- Fixed half of a folding handle's pivot on a wheeled machine; 6,000 a year, one each side.
- Datum: the joint plane, square to the pivot axis.
- On one side of it lies the handle's boss, 30 mm in diameter, which turns on the axis.
- On the other side stands a vertical steel frame tube, 30 × 2 mm. Its axis crosses the pivot axis 32 mm from the datum. The near wall has a 16.2 mm hole on the pivot axis.
- An M10 handwheel stud on the axis reaches 16 mm past the datum and clamps the joint.
- Two 6 mm pins, opposite each other at 10 mm radius, reach 6 mm past the datum. They must enter with the handle upright and folded by 90 degrees.
- Load: 75 N m about the axis, carried by the pins.
- Used outdoors and wet.

The boss has to fill the 17 mm between joint plane and tube wall, take the stud, and hold the pins in two handle positions. I turn it from S235 bar, which welds to the tube, and paint it with the frame.

The body is 30 mm in diameter to match the handle's boss. A 16 mm spigot enters the hole in the tube and centres the boss for welding. The M10 thread runs right through, so the stud's 16 mm can't bottom.

Four 6.3 mm holes at 90 degrees serve both positions with the same two pins. At 10 mm radius they leave 1.85 mm of wall to the thread and to the outside alike. They are 7.5 mm deep for 6 mm of pin. Each pin bears 75 N m / 20 mm = 3.75 kN, about 115 MPa on the hole's side allowing for the pin's chamfer.

The part in FreeCAD (millimetres):

```python
"""Frame boss."""

from math import radians, tan
import FreeCAD as App
import Part
from FreeCAD import Vector

TUBE = 30
TOP_Y = 240
HANDLE_Y = 190
BOSS_L = 36
BOSS_Y, SPIGOT = HANDLE_Y + BOSS_L / 2, 16
LOCK_PIN = 6
LOCK_R = 10
LOCK_IN = 6

FRAME_BOSS_L = TOP_Y - TUBE / 2 - BOSS_Y
bore = 10

origin = Vector(0, 0, 0)
axis = Vector(0, 0, 1)

profile = Part.makePolygon([
    Vector(bore / 2, 0, 0),
    Vector(TUBE / 2 - 0.5, 0, 0),
    Vector(TUBE / 2, 0, 0.5),
    Vector(TUBE / 2, 0, FRAME_BOSS_L),
    Vector(SPIGOT / 2, 0, FRAME_BOSS_L),
    Vector(SPIGOT / 2, 0, FRAME_BOSS_L + 12),
    Vector(SPIGOT / 2 - 1, 0, FRAME_BOSS_L + 13),
    Vector(bore / 2, 0, FRAME_BOSS_L + 13),
    Vector(bore / 2, 0, 0),
])
part = Part.Face(profile).revolve(origin, axis, 360)

# lock pin holes with a drill point
hole_r = (LOCK_PIN + 0.3) / 2
depth = LOCK_IN + 1.5
point = hole_r * tan(radians(20))
drill = Part.makeCylinder(hole_r, depth).fuse(
    Part.makeCone(hole_r, 0, point, Vector(0, 0, depth))
)
drill.translate(Vector(LOCK_R, 0, 0))
holes = [drill.rotated(origin, axis, a) for a in (0, 90, 180, 270)]  # upright and folded

result = part.cut(holes)
Part.show(result)
```
